On our tracked robot two channel-section cross members lie on top of the track beams, and each of the four corners needs bracing underneath.

Datum is the corner where the beam's top face meets its inner face. The beam is folded from 5 mm plate with an outside bend radius of 11 mm, is open below, and reaches 116 mm down. The cross member is 38 mm wide with a 5 mm web along one edge, and runs level from the corner toward the robot's middle. 

In a hard landing the track pushes up with 2.2 kN per corner, 65 mm outboard of the beam's inner face. Sludge and water all round; painted after welding. 240 a year.

The landing load twists the beam with 2,200 × 65 = 143 N m. Left to the beam's 5 mm wall, even spread over 100 mm of length, that is 143,000 / (100 × 5² / 6) = 343 MPa, beyond mild steel. So the moment has to go down the inner face as a couple.

I use a laser-cut S235 triangle, 10 mm thick, reaching 130 mm along the member and 100 mm down the beam. Across its full depth it sees only 143,000 / (10 × 100² / 6) = 9 MPa.

It stands under the member's web, flush with its back, so the load goes into the web and not into the thin flange beside it. Both tips end in 10 mm blunt toes, which give the weld something to run round. The inner corner follows the beam's 11 mm bend, with a small nib over it, so there is no gap to bridge.

The model, in FreeCAD:

```python
"""Cross gusset. Drawn about the corner between cross member and beam, where it follows the beam's bend."""

import math
import FreeCAD as App
import Part
from FreeCAD import Vector

PLATE = 5
LUG = 10
BEND_R = 6  # inside radius of bends in 5 mm plate
GUSSET, GUSSET_TOE = (130, 100), 10  # from under each cross member's web down the beam's inner web: reach, depth


def polar(r, angle):
    return r * math.cos(math.radians(angle)), r * math.sin(math.radians(angle))


(reach, depth), r = GUSSET, BEND_R + PLATE
nib = Vector(r - polar(r, 30)[0], polar(r, 30)[1] - r, 0)
mid = Vector(r - polar(r, 15)[0], polar(r, 15)[1] - r, 0)
heel = Vector(0, -r, 0)

outline = Part.makePolygon([
    nib,
    Vector(nib.x, 0, 0),
    Vector(-reach, 0, 0),
    Vector(-reach, -GUSSET_TOE, 0),
    Vector(-GUSSET_TOE, -depth, 0),
    Vector(0, -depth, 0),
    heel,
])
bend = Part.Arc(heel, mid, nib).toShape()
gusset = Part.Face(Part.Wire(outline.Edges + [bend])).extrude(Vector(0, 0, LUG))

result = gusset
Part.show(result)
```
